- Visible cover along one long side of a roller conveyor. It hides a steel rail with screw heads and belt drive behind it.
- Datum: lane centre, underside of the conveyor's floor; x outward, y along the lane, z up.
- Rail and floor: outer edge at x = 405, ends at y = ±495. The rail's corners are square.
- Tote guide on top of the rail: its top is at z = 209.
- Rail's lower flange, on top of the floor: M5 threads, open downward through clearance holes in the floor, at x = 395, y = ±150 and ±440.
- End panels: outer faces at y = ±500, reaching out to the lane wall at x = 378.
- It must come off sideways, with rail and guide in place, and show no screws from the side or above.
- Load: people lean on it and carts brush it.
- 100 a year; room outward to x = 430.

A cover that slides on from the side must be open toward the lane, so this is a tray with a tall face and flanges above, below and round both ends. It reaches from x = 378 to 410 and from z = -2 to 212. That leaves 3 mm to the rail's edge and 1 mm over the guide.

The lower flange lies against the floor's underside and has the only four holes, 5.5 mm, so every screw is hidden from view.

It is 2 mm aluminium 5052, laser cut and bent. The sheet is light to hold up with one hand and bends without cracking. The upright corners have an 8 mm outside radius, kind to people who brush past, and end flush with the end panels. They clear the rail's square corners by 1.8 mm. A 12 mm radius would leave only 0.1 mm there, which paint and bending error use up, so the cover could jam before its holes line up. Small reliefs part the corner bends from the flange bends. The round corners are bent first, then the long flanges.

The part in build123d (millimetres):

```python
"""Side housing. A cover with rounded corners that slides over a rail from the side. The floor's underside lies at z = 480 here."""

import math
from build123d import *

SEAM = 0.3
BOX_L, BOX_W, BOX_LOW, BOX_TOP, BOX_CORNER = 1000, 820, 478, 692, 8  # the last: small enough to clear the rail's square corners
SKIN_T, SKIN_R, CORNER_SEAM = 2, 2, 0.25
LANE = 378
RAIL_HOLE_X = 395
HOUSING_HOLES = (-440, -150, 150, 440)
SIDE_STOPS = [(e * 425, 555) for e in (1, -1)]
CUP_D = 70
CUP_CIRCLE = 45
CLEAR = {3: 3.4, 4: 4.5, 5: 5.5, 6: 6.6, 8: 9}
UP = (0, 0, 1)
SIDES = (1, -1)
HANGING = (Align.CENTER, Align.CENTER, Align.MAX)


def polar(r, angle, centre=(0, 0)):
    return centre[0] + r * math.cos(math.radians(angle)), centre[1] + r * math.sin(math.radians(angle))


def circle_of(r, count, start=0):
    return [polar(r, start + k * 360 / count) for k in range(count)]


def level(z):
    return Plane.XY.offset(z)


def holes(plane, points, d, depth):
    """Holes that start on the plane and go in against its normal."""
    with Locations(plane), Locations(*points):
        Cylinder(d / 2, depth, align=HANGING, mode=Mode.SUBTRACT)


def block(x, y, z, mode=Mode.ADD):
    """A box between two values on each axis."""
    with Locations((sum(x) / 2, sum(y) / 2, sum(z) / 2)):
        Box(abs(x[1] - x[0]), abs(y[1] - y[0]), abs(z[1] - z[0]), mode=mode)


def folded(plane, points, t, radius):
    """The section of a bent sheet: points along its middle, its thickness and its inside radius."""
    points = [Vector(p) for p in points]
    ways = [(b - a).normalized() for a, b in zip(points, points[1:])]
    normals = [Vector(-w.Y, w.X) for w in ways]
    with BuildSketch(plane) as sketch:
        with BuildLine():
            for off in (t / 2, -t / 2):
                last = points[0] + normals[0] * off
                for k, corner in enumerate(points[1:-1]):
                    turn = math.atan2(ways[k].cross(ways[k + 1]).Z, ways[k].dot(ways[k + 1]))
                    back = (radius + t / 2) * math.tan(abs(turn) / 2)
                    start, end = corner - ways[k] * back + normals[k] * off, corner + ways[k + 1] * back + normals[k + 1] * off
                    Line(last, start)
                    TangentArc(start, end, tangent=ways[k])
                    last = end
                Line(last, points[-1] + normals[-1] * off)
            for end in (0, -1):
                Line(points[end] + normals[end] * t / 2, points[end] - normals[end] * t / 2)
        make_face()
    return sketch.sketch


CUP_STUDS = circle_of(CUP_CIRCLE, 3)
SIDE_STOP_STUDS = [(y + v, z + u) for y, z in SIDE_STOPS for u, v in CUP_STUDS]
stops = False

out, end, mid = BOX_W / 2, BOX_L / 2, SKIN_T / 2
straight, inner = end - BOX_CORNER, out - SKIN_T - SKIN_R
with BuildPart() as housing:
    section = [(LANE, end - mid), (out - mid, end - mid), (out - mid, mid - end), (LANE, mid - end)]
    extrude(folded(level(BOX_LOW + SKIN_T + SEAM), section, SKIN_T, BOX_CORNER - SKIN_T), amount=BOX_TOP - BOX_LOW - 2 * (SKIN_T + CORNER_SEAM), dir=UP)
    block((inner, out), (SKIN_T - straight, straight - SKIN_T), (BOX_LOW, BOX_TOP), Mode.SUBTRACT)
    section = [(LANE, BOX_TOP - mid), (out - mid, BOX_TOP - mid), (out - mid, BOX_LOW + mid), (LANE, BOX_LOW + mid)]
    extrude(folded(Plane.XZ, section, SKIN_T, SKIN_R), amount=straight - SKIN_T, both=True)
    for z, s in ((BOX_TOP, -1), (BOX_LOW, 1)):
        for e in SIDES:  # bend reliefs
            block((inner, out), (e * (straight - SKIN_T), e * straight), (z, z + s * 2.5 * SKIN_T), Mode.SUBTRACT)
        with BuildSketch(level(z)):  # the flange reaches over the corners
            RectangleRounded(BOX_W, BOX_L, BOX_CORNER)
            with Locations((LANE, 0)):
                Rectangle(inner - LANE, BOX_L, align=(Align.MIN, Align.CENTER), mode=Mode.INTERSECT)
        extrude(amount=s * SKIN_T)
    holes(level(BOX_LOW + SKIN_T), [(RAIL_HOLE_X, y) for y in HOUSING_HOLES], CLEAR[5], SKIN_T)
    if stops:
        holes(Plane.YZ.offset(out), SIDE_STOPS, CUP_D, SKIN_T)
        holes(Plane.YZ.offset(out), SIDE_STOP_STUDS, 4, SKIN_T)  # for self-clinching studs

result = housing.part
```
